In a robot arm's joint, this part takes the motor's torque to a reduction gear and carries a slipping brake. Positions run from its gear end.

- Wave generator, 24 mm bore: 0 to 20.2 mm.
- Ball bearings 25 × 37 × 7: from 20.2 and from 73.2 mm. The second floats in its housing.
- Magnet rotor, 62 mm bore: 37.2 to 62.2 mm.
- Brake: a wave spring (51.5 × 62) bears on a face at 66.9 mm. A star with a 51.25 mm bore runs from 68.7 to 70.2 mm. A clutch plate then closes the stack, with three M3 screws on a 44 mm circle, 6 mm into this part.
- Encoder ring, 24 mm bore: 82.95 to 86.45 mm; the part may end at 87.2 mm.
- An 18 mm cable tube passes right through. A bush, 20 mm outside and 20 mm long, steadies it at the encoder end.
- 4.4 N m peak, 2,000 rpm.
- 20 a year.

Everything sits on one axis, and the gear and encoder both suffer from run-out, so this is a one-piece turned shaft in C45 with ground seats.

A 19 mm bore clears the cable tube by 0.5 mm all round. That leaves 2.5 mm of wall under the wave generator, where 4.4 N m gives under 3 MPa of shear. The generator's seat is 24.04 mm, a press fit that carries the torque without a key. It and both 25.01 mm journals are ground in one holding, so they share an axis.

The rotor is bonded on a 61.94 mm drum against a 65 mm collar. The collar's other face carries the brake spring. A 51 mm seat then centres the star, and its end takes the three M3 threads.

The bush's 20 mm seat is bored in the same chucking that turns the encoder's 24 mm seat. The tube and the ring then run true to each other. Shoulders 30 mm across stop the bearings.

CAD program (FreeCAD, mm):

```python
"""Large motor shaft. z runs from the output face of the joint's housing, so the shaft's gear end lies at z = 54.8 and its encoder end at z = 142."""

import math
import FreeCAD as App
import Part
from FreeCAD import Vector

PITCH = {2.5: 0.45, 3: 0.5, 4: 0.7, 5: 0.8, 6: 1, 8: 1.25, 10: 1.5, 20: 1.5}
BOND = 0.06  # play of a bonded seat
CAM_GRIP = 1 / 600  # interference of a wave generator's seat, in diameters: it is tight in the widest H7 bore
JOURNAL = 0.01  # a k5 seat for a ball bearing
LEAD_IN, JOURNAL_LEAD_IN = 0.5, 0.2

hub_back = 31  # the flexspline's seat
spline = (110, 14)  # circular spline: outside, width
cup = (52, 26, 6.8, 23.8)  # flexspline: boss, bore, boss thickness, boss to circular spline
cam_hub = 6.2  # the wave generator's hub stands this far past the spline
ball = (6805, 25, 37, 7)  # motor shaft bearings: number, bore, outside, width
shoulder = 30  # of the motor shaft, beside its bearings
bush = (20, 20)  # steadies the cable tube in the motor shaft: outside, length
web = 87  # back of the wall between gear and motor
motor = (100, 21, 33, 75, 62)  # stator outside, stack, length over windings, stator bore, rotor bore
star = (84, 62, 51, 1.5, 44, 40)  # brake star: outside, hub, its seat on the shaft, thickness, screw circle of its clutch plate, radius of the pin

READER = (17, 9, 5)  # along the ring, away from it, along the shaft
ENCODER_W = 3.5
PRELOAD_H = 1
SEAT_STEP = 1
CLUTCH_T = 2
CLUTCH_SCREW = 8
SPRING_H = 1.8

spline_z = hub_back + cup[3]
web_z = spline_z + spline[1]
front_z = web_z + cam_hub
cam_seat = round((ball[1] - SEAT_STEP) * (1 + CAM_GRIP), 2)
overhang = (motor[2] - motor[1]) / 2
stack_z = web + 1 + overhang
winding_top = web + 1 + motor[2]
star_z = winding_top + 2.5
spring_z = star_z - SPRING_H
star_top = star_z + star[3]
rear_z = star_top + CLUTCH_T + 1
bell_top = rear_z + ball[3] + PRELOAD_H + 1
shaft_top = bell_top + READER[2]
magnet_z = bell_top + (READER[2] - ENCODER_W) / 2
bush_z = shaft_top - bush[1]


def polar(r, angle, z=0):
    return Vector(r * math.cos(math.radians(angle)), r * math.sin(math.radians(angle)), z)


def circle_of(diameter, count, z=0):
    """Places on a bolt circle."""
    return [polar(diameter / 2, k * 360 / count, z) for k in range(count)]


def half_section(*points):
    """The half section of a round piece from (diameter, z) corners; a third figure breaks that corner."""
    line = []
    for k, (d, z, *broken) in enumerate(points):
        here = Vector(d / 2, 0, z)
        if broken:
            for p in (points[k - 1], points[(k + 1) % len(points)]):
                beside = Vector(p[0] / 2, 0, p[1])
                line.append(here + (beside - here).normalize() * broken[0])
        else:
            line.append(here)
    return Part.Face(Part.makePolygon(line + line[:1]))


def tapped(size, thread):
    """A blind tapped hole that goes down from z = 0, for a screw that enters by `thread`."""
    pitch = PITCH[size]
    deep = thread + 1.5 * pitch
    core_deep = deep + 2 * pitch
    hole = Part.makeCylinder(size / 2, deep, Vector(0, 0, -deep))
    core = Part.makeCylinder(round(size - pitch + 0.001, 1) / 2, core_deep, Vector(0, 0, -core_deep))
    return hole.fuse(core).removeSplitter()


def drill(part, hole, places):
    return part.cut([hole.translated(place) for place in places])


bore, journal, drum = bush[0] - 1, ball[1] + JOURNAL, motor[4] - BOND
drum_z, collar_z = stack_z - 2, stack_z + motor[1] + 2
front, seat, cam = front_z + ball[3], ball[1] - SEAT_STEP, cam_seat

section = half_section(
    (bore, spline_z), (cam, spline_z, LEAD_IN), (cam, front_z), (journal, front_z, JOURNAL_LEAD_IN), (journal, front), (shoulder, front),
    (shoulder, drum_z), (drum, drum_z, LEAD_IN), (drum, collar_z), (motor[4] + 3, collar_z), (motor[4] + 3, spring_z),
    (star[2], spring_z), (star[2], star_top, 0.3), (shoulder, star_top), (shoulder, rear_z), (journal, rear_z),
    (journal, magnet_z, JOURNAL_LEAD_IN), (seat, magnet_z), (seat, shaft_top, 0.3), (bush[0], shaft_top, 0.3),
    (bush[0], bush_z), (bore, bush_z))
part = section.revolve(Vector(0, 0, 0), Vector(0, 0, 1), 360)
part = drill(part, tapped(3, CLUTCH_SCREW - CLUTCH_T), circle_of(star[4], 3, star_top))

result = part
Part.show(result)
```
